Fastest wheel in a sail servo's gear train, 20,000 a year. Heights are from the lower end of the pinion that carries it.

1. Driven at 6:1 by a brass pinion on the motor: 10 teeth, module 0.25, 20°, shift +0.4, tip 3.2 mm. Centres are 8.75 mm, off by up to 0.1 either way.
2. It must turn with a second brass pinion on its own axis: 11 teeth, module 0.3, shift +0.4. That pinion's teeth are turned down to 3.7 mm over a length of 1.2 and enter from above.
3. It passes on 22 mN m at stall and turns at up to 1,350 rpm, greased.
4. Room: radius 7.8 mm, and up to a height of 1.7 mm, where the next wheel turns.

At 60 teeth and 7.5 mm pitch radius, 22 mN m is about 3 N on a tooth. Acetal bears that easily, and a moulded wheel needs no cutting.

The uncertain centres shape the teeth. When they close by 0.1 mm, the mesh loses 2 x 0.1 x tan 20° = 0.073 mm of backlash. I thin the teeth by 0.09, so it never binds. Teeth 2.45 modules deep leave 0.11 mm between tips and roots, so those don't touch either. A shift of −0.4 matches the pinion's +0.4 and keeps the standard centres. The tip is 15.3 mm.

The hole is toothed to fit the other pinion's stub, so the torque goes through tooth flanks and not through friction. It is 0.03 mm tight over the tips, for grip, and free on the flanks, so the stub finds its way in. A countersunk mouth on top guides it. The wheel is a flat disc 1.2 mm thick, as long as the stub.

CAD program (CadQuery, mm):

```python
"""First wheel."""

import math
import cadquery as cq


class Gear:
    def __init__(self, module, teeth, shift, thinned=0.02, depth=2.25):
        self.module, self.teeth, self.shift = module, teeth, shift
        self.thinned, self.depth = thinned, depth


class Stub:
    # a pinion's end, turned down; pilot is the diameter inside the teeth of the wheel's moulded hole
    def __init__(self, d, pilot, length):
        self.d, self.pilot, self.length = d, pilot, length


WHEEL_1 = Gear(0.25, 60, -0.4, 0.09, 2.45)
PINION_1 = Gear(0.3, 11, 0.4)
PRESSURE_ANGLE = 20
PRESS, FLANK_PLAY = 0.03, 0.02  # a toothed fit is tight over its tips and free on its flanks
WHEEL_1_FACE = 1.2
STUB_1 = Stub(3.7, 2.9, WHEEL_1_FACE)
SOCKET_LEAD_IN = 0.35


def polar(radius, angle):
    return radius * math.cos(math.radians(angle)), radius * math.sin(math.radians(angle))


def tip_d(gear):
    return gear.module * (gear.teeth + 2 + 2 * gear.shift)


def root_d(gear):
    return tip_d(gear) - 2 * gear.depth * gear.module


def half_tooth(gear, radius):
    """Half the angle that a tooth takes at that radius."""
    pitch_r, pressure = gear.module * gear.teeth / 2, math.radians(PRESSURE_ANGLE)
    thickness = gear.module * (math.pi / 2 + 2 * gear.shift * math.tan(pressure)) - gear.thinned
    roll = math.acos(min(1, pitch_r * math.cos(pressure) / radius))
    return math.degrees(thickness / (2 * pitch_r) + math.tan(pressure) - pressure - math.tan(roll) + roll)


def tooth_flank(gear):
    """One flank from root to tip as (radius, angle): three points on the root's fillet, then the involute."""
    root, tip, m = root_d(gear) / 2, tip_d(gear) / 2, gear.module
    start = max(m * gear.teeth / 2 * math.cos(math.radians(PRESSURE_ANGLE)), root + 0.4 * m)
    involute = [(r, half_tooth(gear, r)) for r in (start + (tip - start) * f for f in (0, 0.1, 0.3, 0.6, 1))]
    return [(root + up * m, involute[0][1] + math.degrees(out * m / root)) for up, out in ((0, 0.3), (0.14, 0.09))] + involute


def toothed(gear):
    """A spur gear's outline, with a tooth on +x."""
    flank, step = tooth_flank(gear), 360 / gear.teeth
    (root, foot), (tip, crest) = flank[0], flank[-1]
    outline = cq.Workplane("XY").moveTo(*polar(root, -foot))
    for at in (step * k for k in range(gear.teeth)):
        rising = [polar(r, at - a) for r, a in flank]
        falling = [polar(r, at + a) for r, a in reversed(flank)]
        outline = (
            outline.threePointArc(rising[1], rising[2])
            .spline(rising[3:], includeCurrent=True)
            .threePointArc(polar(tip, at), polar(tip, at + crest))
            .spline(falling[1:-2], includeCurrent=True)
            .threePointArc(falling[-2], falling[-1])
            .threePointArc(polar(root, at + step / 2), polar(root, at + step - foot))
        )
    return outline.close()


def socket_corners(pinion, stub):
    """The toothed hole for a pinion's stub: the flanks enter freely and clock it, then the tips grip."""
    wider = Gear(pinion.module, pinion.teeth, pinion.shift, pinion.thinned - FLANK_PLAY, pinion.depth)
    _, (_, fillet_angle), (start, _), *_ = tooth_flank(wider)
    tip = (stub.d - PRESS) / 2
    flank = [(stub.pilot / 2, fillet_angle)] + [(r, half_tooth(wider, r)) for r in (start + (tip - start) * f for f in (0, 0.3, 0.6, 1))]
    tooth = [(r, -a) for r, a in flank] + flank[::-1]
    return [polar(r, 360 * k / pinion.teeth + a) for k in range(pinion.teeth) for r, a in tooth]


def socket(pinion, stub):
    """The toothed hole of a wheel, which hangs under its countersunk mouth at z = 0."""
    mouth_r = socket_mouth(stub) / 2
    mouth = (
        cq.Workplane("XZ")
        .polyline([(0, -mouth_r), (mouth_r, 0), (0, 0)])
        .close()
        .revolve(360, (0, 0), (0, 1))
    )
    return cq.Workplane("XY").polyline(socket_corners(pinion, stub)).close().extrude(-stub.length).union(mouth)


def socket_mouth(stub):
    return stub.pilot + 2 * SOCKET_LEAD_IN


gear = WHEEL_1
pinion = PINION_1
stub = STUB_1

result = toothed(gear).extrude(stub.length).cut(socket(pinion, stub).translate((0, 0, stub.length)))
```
